- The rear half of an artificial hand's knuckles. With the palm-side half it fills the glove behind the fingers, swings with them by 31° and clamps the two undriven fingers.
- Datum: the fingers' pivot axis; x toward the fingertips, z toward the palm, y toward the thumb from the hand's middle.
- The halves part at z 4.7. A 3.97 mm steel rod lies in that plane at x 8.8, from y −6 to 23.3.
- Two 1.5 mm finger wires lie in the same plane at y −15.5 and −33.5, with tails bent across the hand.
- Two 2 × 8 mm screws enter from the back at x 10, y −9.5 and −24.5, and thread into the other half.
- The pivot axle's 4 mm end is free from y −13 to −16.5.
- Clutch springs, 12.5 mm across, turn on the pivot at y −2 to 1.4.
- Two driven fingers of 4 mm plate sit on the pivot and the rod, at y 1.4 to 5.4 and 17.5 to 21.5. The thumb's link is on the rod at y 21.7 to 23.2. Their eyes round the rod are 6.8 mm across.
- The glove's inner surface is the outer limit; fixed shells bound the swing, 73° from x on the palm's side and 84° on the back's. From the place drawn, the knuckles swing 1° toward the palm and 30° toward the back.

The outside is a free-form piece of a hand and the inside is full of beds and cut-outs. Printed PA12 gives both in one piece.

The wall is 1.5 mm, just under the glove. It thickens to a solid bed, 3.2 mm deep, where the rod and wires lie. Each of them gets half a groove, and the other half closes it. The grooves follow the wires' bent tails, which keeps the fingers from turning. A 3 mm rib supports the rod near its thumb end.

Clamped on one round rod, the knuckles could still rock about it. A fork, 3.5 mm thick, therefore drops over the axle's end with a 4.1 mm slot. It is open toward the palm, so this half goes on from the back.

A 13.5 mm bore round the pivot, opened toward the palm, lets the clutch pass. The screw heads sit in deep countersunk wells, 3.2 mm below the parting plane. The clutch's opening toward the palm is 15 mm wide along the rod, which ends at y −6, and 13.5 mm from there to y −13. At 15 mm all the way it would leave a wall of only 0.3 mm beside the well at y −9.5, too thin to print surely. 13.5 mm leaves 1 mm of wall, and is still 1 mm wider than the springs. Along the rod, 13.5 mm would leave an edge only 0.1 mm thick beside the rod's groove.

The part in build123d (millimetres):

```python
"""Back knuckle, in the arm's frame: the origin is on the elbow axis, and x runs from the fingertips toward the elbow.
The fingers' pivot is at x -253.5, z -24.5; y and the way of z are the brief's."""

import math
import operator
from collections import defaultdict
from functools import cache, reduce
from build123d import *

PILOT_D = 1.6
FINGER_PIVOT = Vector(-253.5, -24.5)
CRANK_R, CRANK_ANGLE, CRANK_D, CRANK_EYE, CRANK_END = 10, 152, 4, 3.4, -6
AXLE_END = -16.5
PIN_PLAY = 0.03
INNER_BUSH = (4, 5.5, 4, 9.5, 0.75)
CRANK = Vector(CRANK_R, 0).rotate(Axis.Z, CRANK_ANGLE)
SECTOR_T = 4
DISC_12 = (12.5, 6.2, 0.7, 0.3)
INNER_PLATE_Y = -9
SECTOR_Y, LINK_Y, LINK_T, INDEX_Y, MIDDLE_Y, BONE_T = 12.5, 21.65, 1.5, 17.5, 1.4, 4
WIRE_D, WIRE_BEND, WIRE_BEND_R, RING_WIRE, LITTLE_WIRE = 1.5, 71, 8, (22, 24, 1), (13.5, 20, -1)  # two legs, and the side of the tail
WIRE_HEEL, WIRE_TAIL, WIRE_TAIL_R = 0.5, 3.5, 3
GLOVE_WALL = 1.2
PALM_WALL = 1.5
KNUCKLE_X = -267
KNUCKLE_SPAN = (110, 232)
KNUCKLE_BED = 3.2
KNUCKLE_SCREWS = [(-263.5, -24.5), (-263.5, -9.5)]
TRUNK = [
    (-120, -29.5, 29.5, -35.5, 18.5, 7, 0),
    (-135, -28.5, 28.5, -36, 17, 7, 0),
    (-153, -27.5, 27.5, -36, 15.5, 7, 0),
    (-172, -26.5, 26.5, -36, 14, 8, 0),
    (-180, -25, 25.5, -36.5, 13, 3.2, 0),
    (-193, -25, 25, -36.5, 12.5, 2.6, 0),
    (-207, -25, 25, -36.5, 12.5, 2.4, 0),
    (-210, -25, 25, -36.5, 12.5, 2.2, 0),
    (-212, -24, 24, -36, 10.5, 2, 0),
    (-221, -31, 30, -37, 7.5, 2.5, 3.5),
    (-235, -42, 32, -35.5, 7, 3, 11),
]
KNUCKLES = [
    [(-258, -43, -31), (-263.5, -24.5, -34.5), (-263.5, -6, -37.5), (-262.5, 12, -37), (-260, 31, -36)],
    [(-267, -44.5, -11), (-272.5, -24.5, -13.5), (-271, -6, -15), (-270, 12.5, -17), (-268, 33, -16)],
    [(-254, -43, -4), (-261, -25, -5), (-259.5, -9, -5.5), (-257.5, 3.5, -7), (-256.5, 31, -8)],
    [(-246, -34, 0), (-248, -22, 1), (-248, -9, 5), (-247.5, 3.5, 19), (-245.5, 29, 20.5)],
]
LITTLE = [(-272.5, -33.5, -19.5, 8.5, 8), (-281.5, -33.5, -15, 8, 8), (-288, -33.5, -2.5, 7.5, 7.5), (-291, -33.5, 8, 7, 7), (-293.5, -33.5, 16, 5.5, 6)]
RING = [(-277.5, -15.5, -23.5, 8.5, 9.5), (-291, -15.5, -16.5, 8.5, 9.5), (-297, -15.5, -1, 8.5, 8.5), (-300, -15.5, 12, 8, 7.5), (-301.5, -15.5, 20.5, 6, 5.5)]
MIDDLE = [(-278, 2.5, -24.5, 8.5, 10), (-292.5, 2.5, -16, 8.5, 9.5), (-299, 2.5, 2, 8.5, 8.5), (-304, 2.5, 15, 8, 7), (-306, 2.5, 24, 6, 5)]
INDEX = [(-277, 19.5, -26, 8.5, 9), (-290.5, 19.5, -17, 8.5, 10), (-298.5, 19.5, -1.5, 8.5, 8), (-303.5, 19.5, 10.5, 8, 6.5), (-307.5, 19.5, 18.5, 6, 4)]
THUMB = [(-264.5, 19.5, 12, 10.5, 11), (-274.5, 21, 14.5, 10, 10), (-284, 22, 16, 11, 9.5), (-295, 22.5, 18.5, 10, 7), (-302, 23, 21.5, 7.5, 4)]
SUNK = {2: 4.4, 2.5: 5.5, 3: 6.3}  # ISO 7046, to the sharp edge of the cone
CLEAR = {2: 2.2, 2.5: 2.7, 3: 3.2}
UP = (Align.CENTER, Align.CENTER, Align.MIN)
DOWN = (Align.CENTER, Align.CENTER, Align.MAX)


def polar(r, angle):
    return Vector(r, 0).rotate(Axis.Z, angle)


def outline(points):
    """A closed face through (u, v) corners; a third number makes the way to that corner an arc of that radius."""
    with BuildSketch() as sketch:
        with BuildLine():
            for a, b in zip(points, [*points[1:], points[0]]):
                RadiusArc(a[:2], b[:2], b[2]) if len(b) > 2 else Line(a[:2], b[:2])
        make_face()
    return sketch.sketch


def half_section(outside, inside=None):
    """What a turned piece revolves: its outside and its bore as (r, z), both from the top down."""
    inside = inside or [(0, outside[0][1]), (0, outside[-1][1])]
    return Plane.XZ * outline([*outside, *inside[::-1]])


def chain(*discs):
    """Discs (u, v, radius), each joined to the next by their common tangents."""
    with BuildSketch() as sketch:
        for (u, v, r), (u2, v2, r2) in zip(discs, discs[1:]):
            a, b = Vector(u, v), Vector(u2, v2)
            way, turn = (b - a).normalized(), math.degrees(math.acos((r - r2) / (b - a).length))
            left, right = way.rotate(Axis.Z, turn), way.rotate(Axis.Z, -turn)
            with BuildLine():
                ThreePointArc(a + left * r, a - way * r, a + right * r)
                Line(a + right * r, b + right * r2)
                ThreePointArc(b + right * r2, b + way * r2, b + left * r2)
                Line(b + left * r2, a + left * r)
            make_face()
    return sketch.sketch


def sunk_hole(d, depth, above=1.0):
    """What a countersunk screw needs, from its seat at z = 0 down."""
    cone = SUNK[d] / 2
    return Solid.revolve(half_section([(cone, above), (cone, 0), (CLEAR[d] / 2, CLEAR[d] / 2 - cone), (CLEAR[d] / 2, -depth)]).face(), 360, Axis.Z)


BRANCHES = {(0, 0): LITTLE, (1, 0): RING, (2, 0): MIDDLE, (3, 0): INDEX, (3, 2): THUMB}  # the cell of KNUCKLES that each digit grows from
corners_of = lambda i, j: ((i, j), (i + 1, j), (i + 1, j + 1), (i, j + 1))


def digit_rings(rows):
    """Four corners round each row (x, y, z, half width, half depth) of a finger, square to its line."""
    rings = []
    for k, (x, y, z, wide, deep) in enumerate(rows):
        a, b = rows[max(k - 1, 0)], rows[min(k + 1, len(rows) - 1)]
        palmar = Vector(b[2] - a[2], 0, a[0] - b[0]).normalized()
        rings.append([Vector(x, y + i * wide, z) + palmar * (j * deep) for i, j in ((-1, -1), (1, -1), (1, 1), (-1, 1))])
    return rings


def bridge(a, b):
    return [(a[k - 1], a[k], b[k], b[k - 1]) for k in range(len(a))]


def hand_net():
    """The control net of the glove's skin: a trunk from the cuff to the knuckles that branches into five digits."""
    points, quads = [], []

    def keep(ring):
        points.extend(Vector(*p) for p in ring)
        return list(range(len(points) - len(ring), len(points)))

    rim = [(i, 0) for i in range(5)] + [(4, 1), (4, 2)] + [(i, 3) for i in range(4, -1, -1)] + [(0, 2), (0, 1)]
    rings = []
    for x, y0, y1, z0, z1, full, lean in TRUNK:
        ring = []
        for k in range(len(rim)):
            c, s = (f(math.tau * (k - 2) / len(rim) - math.pi / 2) for f in (math.cos, math.sin))
            n = full if s > 0 else 2.2 if full > 2 else 2
            if n > 3:  # the cuff is nearly square on the palm's side
                c, s = math.copysign(abs(c) ** (2 / n), c), s ** (2 / n)
            r = (abs(c) ** n + abs(s) ** n) ** (-1 / n)
            ring.append((x, (y0 + y1 + (y1 - y0) * r * c) / 2, (z0 + z1 + (z1 - z0) * r * s) / 2 + lean * c * max(s, 0)))
        rings.append(keep(ring))
    knuckle = {(i, j): k for j, row in enumerate(KNUCKLES) for i, k in enumerate(keep(row))}
    inner = [(i, j) for j in (1, 2) for i in (1, 2, 3)]
    cuff = dict(zip(rim, rings[0]))
    cuff |= zip(inner, keep([points[cuff[i, 0]] + (points[cuff[i, 3]] - points[cuff[i, 0]]) * (j / 3) for i, j in inner]))
    for a, b in zip(rings, rings[1:] + [[knuckle[spot] for spot in rim]]):
        quads += bridge(a, b)
    for i in range(4):
        for j in range(3):
            cell = corners_of(i, j)
            quads.append(tuple(cuff[c] for c in cell[::-1]))
            last = [knuckle[c] for c in cell]
            for ring in map(keep, digit_rings(BRANCHES.get((i, j), []))):
                quads += bridge(last, ring)
                last = ring
            quads.append(tuple(last))
    return points, quads


def patches(points, quads):
    """A bicubic patch for each cell of a control net; neighbours run smoothly into each other."""
    corners = [q[k:] + q[:k] for q in quads for k in range(4)]
    round_it = defaultdict(list)
    for c in corners:
        round_it[c[0]].append(c)
    near = {(a, b): (points[a] * (n := len(round_it[a])) + (points[b] + points[d]) * 2 + points[c]) / (n + 5) for a, b, c, d in corners}
    before = {(a, d): near[a, b] for a, b, c, d in corners}
    edge = lambda a, b: (near[a, b] + before[a, b]) / 2
    on = {a: reduce(operator.add, (near[c[:2]] for c in cs)) / len(cs) for a, cs in round_it.items()}
    return [[[on[a], edge(a, d), edge(d, a), on[d]], [edge(a, b), near[a, b], near[d, a], edge(d, c)],
             [edge(b, a), near[b, c], near[c, d], edge(c, d)], [on[b], edge(b, c), edge(c, b), on[c]]] for a, b, c, d in quads]


def skin(net, depth=0.0):
    """The smooth solid on a control net, or the one that lies depth under its surface."""
    points, quads = net

    def surface(points):
        on, out = {}, defaultdict(Vector)
        for quad, p in zip(quads, patches(points, quads)):
            for k, (here, ahead, behind) in zip(quad, ((p[0][0], p[1][0], p[0][1]), (p[3][0], p[3][1], p[2][0]), (p[3][3], p[2][3], p[3][2]), (p[0][3], p[0][2], p[1][3]))):
                on[k] = here
                out[k] += (behind - here).cross(ahead - here).normalized()
        return on, out

    if depth:
        on, out = surface(points)
        goal = {k: on[k] - out[k].normalized() * depth for k in on}
        for _ in range(5):
            on = surface(points)[0]
            points = [p + goal[k] - on[k] for k, p in enumerate(points)]
    return Solid(Shell([Face.make_bezier_surface(p) for p in patches(points, quads)])).fix()


@cache
def hand_skin(depth):
    return skin(hand_net(), depth)


BONE_FACE = INDEX_Y + BONE_T
HEAD_Y = 2 * LINK_Y + LINK_T - BONE_FACE


def make_wire(legs):
    """The springy core of a passive finger. Its tail, bent across the hand, keys it between the knuckles' halves."""
    with BuildPart() as wire:
        with BuildLine() as path:
            heel = WIRE_HEEL + WIRE_TAIL_R
            FilletPolyline((heel, 0, legs[2] * (WIRE_TAIL_R + WIRE_TAIL)), (heel, 0, 0), (-legs[0], 0, 0), radius=WIRE_TAIL_R)
            bend = JernArc((-legs[0], 0), (-1, 0), WIRE_BEND_R, -WIRE_BEND)
            tip = Line(bend @ 1, bend @ 1 + (bend % 1) * legs[1])
        with BuildSketch(Plane(tip @ 1, x_dir=(0, 0, 1), z_dir=tip % 1)):
            Circle(WIRE_D / 2)
        sweep(path=path.line)
    return wire.part


@cache
def make_ring_wire():
    return make_wire(RING_WIRE)


@cache
def make_little_wire():
    return make_wire(LITTLE_WIRE)


def side(point, y, angle=0.0):
    """A place across the hand or elbow: x and y lie in the arm's x and z, and z runs from y toward -y."""
    return Location(Plane((point.X, y, point.Y), x_dir=(1, 0, 0), z_dir=(0, -1, 0))) * Rot(0, 0, angle)


RING_AT, LITTLE_AT = (side(FINGER_PIVOT + CRANK, rows[0][1]) for rows in (RING, LITTLE))


def knuckle_wedge(start, end):
    """What lies between two angles about the finger pivot, across the whole hand."""
    corners = [FINGER_PIVOT, *(FINGER_PIVOT + polar(120, start + (end - start) * k / 3) for k in range(4))]
    return Plane.XZ * outline([tuple(p)[:2] for p in corners])


way = -1

crank, wires = FINGER_PIVOT + CRANK, [RING_AT * make_ring_wire(), LITTLE_AT * make_little_wire()]
parting, clutch_from = Plane.XY.offset(crank.Y), INNER_PLATE_Y - INNER_BUSH[2]
with BuildPart() as hollow:
    add(hand_skin(GLOVE_WALL + PALM_WALL))
    with Locations((crank.X, MIDDLE_Y - 0.4, crank.Y)):
        Box(30, 60, 2 * KNUCKLE_BED, align=(Align.CENTER, Align.MAX, Align.CENTER), mode=Mode.SUBTRACT)  # bed of the rod and the wires
    with Locations((crank.X, SECTOR_Y + SECTOR_T / 2, crank.Y)):
        Box(2 * CRANK_EYE + 4, 3, 40, mode=Mode.SUBTRACT)  # a rib that stands on the rod
    with Locations(parting), Locations(*KNUCKLE_SCREWS):
        Cylinder(3.2, 40, mode=Mode.SUBTRACT)
with BuildPart() as half:
    extrude(knuckle_wedge(*KNUCKLE_SPAN), 60, both=True)
    with Locations((KNUCKLE_X, 0, crank.Y)):
        Box(30, 120, 16, align=(Align.MIN, Align.CENTER, Align.MIN if way > 0 else Align.MAX), mode=Mode.INTERSECT)
    add(hand_skin(GLOVE_WALL), mode=Mode.INTERSECT)
    add(hollow.part, mode=Mode.SUBTRACT)
    with Locations(side(FINGER_PIVOT, INDEX_Y - 1)):
        Cylinder(DISC_12[0] / 2 + 0.5, INDEX_Y - 1 - clutch_from, align=UP, mode=Mode.SUBTRACT)
    if way < 0:
        with Locations(side(FINGER_PIVOT, INDEX_Y - 1)):
            Box(DISC_12[0] + 2.5, CRANK_R, INDEX_Y - 1 - CRANK_END, align=(Align.CENTER, Align.MIN, Align.MIN), mode=Mode.SUBTRACT)  # passes the clutch
        with Locations(side(FINGER_PIVOT, CRANK_END)):
            Box(DISC_12[0] + 1, CRANK_R, CRANK_END - clutch_from, align=(Align.CENTER, Align.MIN, Align.MIN), mode=Mode.SUBTRACT)  # narrower past the rod's end, to leave a wall beside the screw's well
        with BuildSketch(side(FINGER_PIVOT, clutch_from)):
            add(chain((0, 0, 4.5), (CRANK.X + 2, CRANK.Y - 2.8, 1.8)))
        extrude(amount=clutch_from - AXLE_END)  # a fork on the axle's end keeps the knuckles from turning on the rod
        extrude(side(FINGER_PIVOT, clutch_from) * chain(*[(0, v, INNER_BUSH[0] / 2 + 0.05) for v in (0, CRANK_R)]), clutch_from - AXLE_END + 0.4, dir=(0, -1, 0), mode=Mode.SUBTRACT)
    with Locations(side(crank, INDEX_Y)):
        Cylinder((CRANK_D - PIN_PLAY) / 2, INDEX_Y - CRANK_END, align=UP, mode=Mode.SUBTRACT)
        Cylinder(CRANK_EYE + 0.3, HEAD_Y - INDEX_Y + 0.2, align=DOWN, mode=Mode.SUBTRACT)
    add(wires, mode=Mode.SUBTRACT)
    with Locations(parting), Locations(*KNUCKLE_SCREWS):
        if way > 0:
            Cylinder(PILOT_D / 2, 6, align=UP, mode=Mode.SUBTRACT)
        else:
            add(Pos(0, 0, -KNUCKLE_BED) * Rot(180, 0, 0) * sunk_hole(2, KNUCKLE_BED, 14), mode=Mode.SUBTRACT)

result = half.part
```
